- Carries the trailing ball castor of a small two-wheeled toy robot.
- Datum: the centre of its front fixing hole, 24 mm above the floor.
- It is held between two motor cases, 8.2 mm apart, that end 35.9 mm behind the datum. A 4.8 mm cross axle runs crosswise through the datum, and a 4.8 mm kit pin does the same 32 mm behind it.
- The ball touches the floor 48 mm behind the datum.
- The bought castor has an 18 mm round body, 9.5 mm tall, above a 22 mm flange. The ball's lowest point is 6.5 mm below the flange's upper face. It is fitted at the factory, for good.
- Worst load: the whole robot, 0.75 kg, on the castor.
- Other models will reuse the piece, so its free length should take kit pins on the 8 mm pitch, from the side and from above.
- Indoor floors; 30,000 a year.

The 8.2 mm slot and the 8 mm pitch suggest a kit beam, so the arm is one: 7.8 mm wide, with five holes each way. The first and fifth take the axle and the pin. Behind the motor cases the arm runs into an upright tube for the castor.

The tube ends 24 − 6.5 = 17.5 mm below the arm's axis, where the castor's flange seats. Its last 2.6 mm is a straight 18.06 mm bore, which leaves 0.06 mm for cement. Above that the bore widens by 0.9° of draft and stays open at the top. The wall is 1.2 to 1.4 mm.

With 7.4 N on the ball, 16 mm behind the last pin, the arm carries 118 N mm at its fifth hole. Counting only the material beside the hole mouths, that is about 10 MPa, low for ABS.

I injection mould it, parted on the middle of the arm. Slides form the side holes.

CAD program (CadQuery, mm):

```python
"""Castor holder."""

import math
import cadquery as cq

U = 8
GAP = 0.1  # every piece stops this far short of its cell
HALF = U / 2 - GAP
HOLE_D, MOUTH_D, LAND = 4.9, 5.8, 6.2
GLUE = 0.06
DRAFT = 0.6
HOLE_DRAFT = 0.9
HOLE_WAIST = 4.86
MOUTH_FLARE = 0.05
SEAT = 2.6
TYRE_D = 48
CASTOR_D = 18
CASTOR_OUT = 6.5
CASTOR_WALL = 1.6
CASTOR_REACH = 6 * U
LEAN, HOLE_LEAN = math.tan(math.radians(DRAFT)), math.tan(math.radians(HOLE_DRAFT))


def turned(x, profile):
    """A solid turned about the vertical axis at x, from (radius, z) points."""
    return (
        cq.Workplane("XZ", origin=(x, 0, 0))
        .polyline(profile)
        .close()
        .revolve(360, (0, 0, 0), (0, 1, 0))
    )


def pin_hole(straight=False):
    """A through hole along z with a mouth at each end. Where slides form it, it is straight; else only where a pin's bands grip."""
    r, flare = HOLE_WAIST / 2, 0 if straight else MOUTH_FLARE
    wall = [(HOLE_D / 2, LAND / 2)] if straight else [(r, SEAT), (r + flare, LAND / 2)]
    half = wall + [(MOUTH_D / 2, LAND / 2), (MOUTH_D / 2 + flare, U / 2), (0, U / 2)]
    return turned(0, [(x, -z) for x, z in half[::-1]] + half)


def bar(holes):
    """The blank of a beam along x, its first hole at the origin, parted at z = 0."""
    length = U * (holes - 1)
    return (
        cq.Workplane("XY")
        .center(length / 2, 0)
        .slot2D(length + 2 * HALF, 2 * HALF)
        .extrude(HALF, taper=DRAFT)
        .mirror("XY", union=True)
    )


CASTOR_SEAT = CASTOR_OUT - TYRE_D / 2  # below the holder's arm, which lies level with the axles

# The socket is widest at z = 0 and has draft both ways
socket_r = CASTOR_D / 2 + CASTOR_WALL
socket = turned(
    CASTOR_REACH,
    [
        (0, CASTOR_SEAT),
        (socket_r + CASTOR_SEAT * LEAN, CASTOR_SEAT),
        (socket_r, 0),
        (socket_r - HALF * LEAN, HALF),
        (0, HALF),
    ],
)

# The far end of its hole is straight, to grip or bear, and the rest has draft
seat_r = (CASTOR_D + GLUE) / 2
knee = CASTOR_SEAT + SEAT
seat = turned(
    CASTOR_REACH,
    [
        (0, CASTOR_SEAT),
        (seat_r, CASTOR_SEAT),
        (seat_r, knee),
        (seat_r + (HALF - knee) * HOLE_LEAN, HALF),
        (0, HALF),
    ],
)

holder = bar(6).union(socket).cut(seat)

upright = pin_hole()
across = pin_hole(straight=True).rotate((0, 0, 0), (1, 0, 0), 90)
for k in range(5):
    holder = holder.cut(upright.translate((U * k, 0, 0))).cut(across.translate((U * k, 0, 0)))

result = holder
```
